- Top of a saw's switch box: it carries the speed control and the mains switch, and must let a teacher lock the saw off.
- Datum: 0.5 in front of the lid's seat, in the plane of the box's top; positions are along, up.
- Seat: 89 long, 47.4 wide, with recesses 17.5 deep down both sides of the box. The box's outer faces are 52 apart.
- Screws: 3.5 mm tapping, through both sides at 12.5 and 81 along, 11 down.
- Rocker switch: snap-in, 28.7 × 22 opening, flange 31 × 25, centred 67 along. When off, its rear end stands 18 up.
- Potentiometer: M7 bush at 23 along, with a locating tab 7.8 to one side; it turns 300 degrees under a 30 mm knob skirt.
- Padlock shackle: 4 mm.
- Fingers and dust; 2,000 yearly.

It is a moulding in flame-retardant ABS, since it holds a mains switch. The wall is 2.3 mm. Skirts 17 mm deep drop into the box's recesses and finish level with its faces, and the screws go in from the sides, which leaves the top free.

Two ears stand beside the switch, 27 mm high, above the rocker's 18 mm, so a sliding panel cannot knock it on. A 4.5 mm hole through both ears, at 57 along and 17.2 up, puts the padlock's shackle right over the rocker's front end, which rises as the saw is switched on. Over the raised rear end the shackle would not lock the saw off: switching on presses that end down, away from the shackle, and the 8 mm of rocker between its pivot and the shackle would stay open to a fingertip or a pencil. At the hole the rocker's top lies 14.7 mm up when off and would reach 17.6 mm when on; the shackle, with its play in the hole, stops it by 15.5 mm. That is under a third of the way, and a rocker switch snaps over only about half-way. The front of the ears is 24 mm high to hold the hole; they stand 27 mm apart, so a finger still reaches in to switch off.

The 7.3 mm hole for the speed control has a 3 mm hole beside it for the tab, which stops the body from turning. Eleven ticks, 0.3 mm deep, cover its 300 degrees and stand just outside the knob's skirt. Slides in the mould form the side holes.

The part in CadQuery (millimetres):

```python
"""Box lid."""

import cadquery as cq

BOX_PANEL = 20.5
LID_L = 89
LID_SKIRT = 17
LID_T = 2.3
LID_SEAT = 23.7
LID_ROUND = 3.5
LID_SCREWS, POT_AT, SWITCH_AT, EAR, EAR_Y = [(12.5, -11), (81, -11)], 23, 67, (57, 17.2), 15  # the shackle's hole in the ears lies over the rocker's front end, which rises when switched on


def outline(corners):
    """A sketch through corners (x, y) or (x, y, radius)."""
    points = [c[:2] for c in corners]
    sketch = cq.Sketch().polygon(points + points[:1])
    for x, y, radius in (c for c in corners if len(c) > 2):
        sketch.reset().vertices(cq.selectors.NearestToPointSelector((x, y, 0))).fillet(radius)
    return sketch.reset()


def mirrored(half):
    """The corners of a shape that is alike left and right."""
    return half + [(-x, y) for x, y in reversed(half)]


def bores(places, d):
    return cq.Workplane("XY").pushPoints(places).circle(d / 2).extrude(50, both=True)


def lid_room(grow):
    """The lid's inside, or a body that much larger, with the lid's top toward +z."""
    half = [(LID_SEAT + 0.12 + grow, -LID_SKIRT - 1), (LID_SEAT - 0.1 + grow, -3.2 + 0.5 * grow), (BOX_PANEL - 0.2 + 0.5 * grow, 0.1 + grow)]
    return cq.Workplane("YZ", origin=(-5, 0, 0)).polyline(mirrored(half)).close().extrude(LID_L + 10)


LID_HOLES = [*((at, 3.8) for at in LID_SCREWS), (EAR, 4.5)]

top = LID_T + 0.1
ear = outline([(50, 1), (87, 1), (85.5, 14, 8), (83, 27, 5), (71, 27, 5), (67, EAR[1] + 6.8, 5), (EAR[0] - 6, EAR[1] + 6.8, 6)])
side = outline([(1, -LID_SKIRT, LID_ROUND), (LID_L, -LID_SKIRT, LID_ROUND), (LID_L - 0.4, 5), (1.4, 5)])

lid = (
    lid_room(LID_T)
    .cut(lid_room(0))
    .intersect(cq.Workplane("XZ").placeSketch(side).extrude(30, both=True))
)

for y in (-EAR_Y, EAR_Y):  # ears guard the switch and take a padlock
    drafted = cq.Workplane("XY", origin=(LID_L / 2, y, 0)).rect(100, 2.6).extrude(30, taper=0.6)
    lid = lid.union(cq.Workplane("XZ", origin=(0, y, 0)).placeSketch(ear).extrude(2, both=True).intersect(drafted))

for at, d in LID_HOLES:
    lid = lid.cut(cq.Workplane("XZ").pushPoints([at]).circle(d / 2).extrude(30, both=True))

lid = lid.cut(cq.Workplane("XY", origin=(SWITCH_AT, 0, 0)).box(28.7, 22, 10))  # for a 31 x 25 rocker switch
lid = lid.cut(bores([(POT_AT, 0)], 7.3))
lid = lid.cut(bores([(POT_AT, 7.8)], 3))

# the speed dial's ticks
ticks = (
    cq.Workplane("XY", origin=(POT_AT, 0, top))
    .polarArray(17, -150, 300, 11)
    .rect(3, 0.8)
    .extrude(-0.3)
)
lid = lid.cut(ticks)

result = lid
```
